This plate is the floor of a drone's battery bay, and the camera mount hangs from it. Origin on the craft's axis, x right, y back.

The pack, 138 x 76 x 15 mm and 330 g, slides in from the right and lies from x = -74.5 to 63.5, on two grip strips 120 x 10 along its long edges. Two straps, 20 wide and 1.5 thick, at x = ±49.5, hold it down and must stay with the plate. Between y = -27 and 4 they have to run above it, since the camera frame swings below.

The plate hangs on M3 standoffs at (±19, ±43) and on M3 screws through an end stop, 22 wide, at (-77.5, ±7). Four rubber mounts for 8 mm holes in 1.5 to 2 mm sheet sit at (±31, ±47) and carry up to 30 N together. A key must reach hub screws above, at radii 42 and 72, every 60 degrees from 30. Yearly need: 800.

The pack needs a full-length floor that is light and doesn't conduct. I use phenolic laminate, 1.5 mm thick, drilled, routed and chamfered in one set-up. At 7.5 N on each rubber mount, 12 mm out from the standoffs, bending stays near 10 MPa.

The plate is 76 wide under the grip strips and grows to 108 across the middle, where the rubber mounts sit. Beyond the strips it narrows to 64, which lets a key past to the outer hub screws; 3.2 holes serve the inner ones. A 60 x 52 window takes out mass between the strips.

Each strap has two slots, 3 wide, with outer edges at y = -27 and 4. It weaves up through one and down through the other, so it runs on top there and stays with the plate. The end stop's screws keep 6.5 mm to the plate's end, over two diameters, so that the laminate doesn't crack. A 1 mm chamfer at the right end leads the pack in.

CAD program (build123d, mm):

```python
"""Battery plate. Carries the whole pack and shields it from the camera frame; the mount hangs from its ears. A key reaches the inner hub screws through it, the outer ones past its tongues."""

import math
from build123d import *

M3_CLEAR = 3.2
CORNER = 1.3  # least inside radius of routed pieces
ROTORS = 6
FRONT = -90  # bearing of the first pair of hub screws, in degrees from x
ARM_BOLTS = (42, 72)  # radii
BLOCK_W = 22
BLOCK_BOLT = (77.5, 7)
BATTERY = (138, 76, 15)
BATTERY_PAD = (120, 10, 1.5)  # one along each edge of the plate
STANDOFF_AT = (19, 43)
BATTERY_STOP = (6, BLOCK_W)
BATTERY_X = (BATTERY[0] + BATTERY_STOP[0]) / 2 - BLOCK_BOLT[0]
BATTERY_END = BATTERY_X + BATTERY[0] / 2
BAY_WINDOW, BAY_TONGUE, BAY_T, BAY_LEAD = (60, 52), 64, 1.5, 1
STOP_EDGE = 6.5  # from the stop's screws to the plate's end: over two diameters, so that the laminate doesn't crack
BAY_FROM, BAY_TO = -BLOCK_BOLT[0] - STOP_EDGE, BATTERY_END + 3
STRAP_W = 20
STRAP_X = 49.5
STRAP_SLOT = 3
STRAP_WEAVE = (-27, 4)  # from slot to slot a strap runs on top of the plate, out of the camera frame's way
DAMPER_NECK = 8
DAMPER_AT = (31, 47)
DAMPER_RIM = 7


def polar(radius, degrees):
    return radius * math.cos(math.radians(degrees)), radius * math.sin(math.radians(degrees))


def corners(x, y):
    return [(x, y), (-x, y), (-x, -y), (x, -y)]


def outline(points):
    """A sketch of a polygon whose corners are (x, y, radius)."""
    with BuildSketch() as sketch:
        Polygon(*[p[:2] for p in points], align=None)
        for x, y, radius in points:
            if radius:
                fillet(sketch.vertices().sort_by_distance((x, y, 0))[0], radius)
    return sketch.sketch


ARM_ANGLES = [FRONT - 360 / ROTORS * k for k in range(ROTORS)]

(x, y), edge = (at + DAMPER_RIM for at in DAMPER_AT), BATTERY[1] / 2
step, tongue = BATTERY_PAD[0] / 2 + 0.5, BAY_TONGUE / 2
ear = [(step, tongue, 2), (step, edge, 1), (x, edge, CORNER), (x, y, DAMPER_RIM)]
side = [(BAY_TO, tongue, 2), *ear, *((-a, b, radius) for a, b, radius in reversed(ear)), (BAY_FROM + 8, tongue, 3), (BAY_FROM, BATTERY_STOP[1] / 2 + 2, 5)]
with BuildPart() as plate:
    with BuildSketch():
        add(outline(side + [(a, -b, radius) for a, b, radius in reversed(side)]))
        RectangleRounded(*BAY_WINDOW, 5, mode=Mode.SUBTRACT)
        with Locations(*[(way * STRAP_X, across) for way in (-1, 1) for across in (STRAP_WEAVE[0] + STRAP_SLOT / 2, STRAP_WEAVE[1] - STRAP_SLOT / 2)]):
            SlotCenterToCenter(STRAP_W, STRAP_SLOT, mode=Mode.SUBTRACT)
    extrude(amount=BAY_T)
    with BuildSketch(Plane.XZ):  # lead-in for the pack
        Polygon((BAY_TO - BAY_LEAD, BAY_T), (BAY_TO, BAY_T - BAY_LEAD), (BAY_TO, BAY_T), align=None)
    extrude(amount=edge, both=True, mode=Mode.SUBTRACT)
    with Locations(*corners(*STANDOFF_AT), *[(-BLOCK_BOLT[0], way * BLOCK_BOLT[1]) for way in (-1, 1)], *[polar(ARM_BOLTS[0], a) for a in ARM_ANGLES]):
        Hole(M3_CLEAR / 2)
    with Locations(*corners(*DAMPER_AT)):
        Hole(DAMPER_NECK / 2)

result = plate.part
```
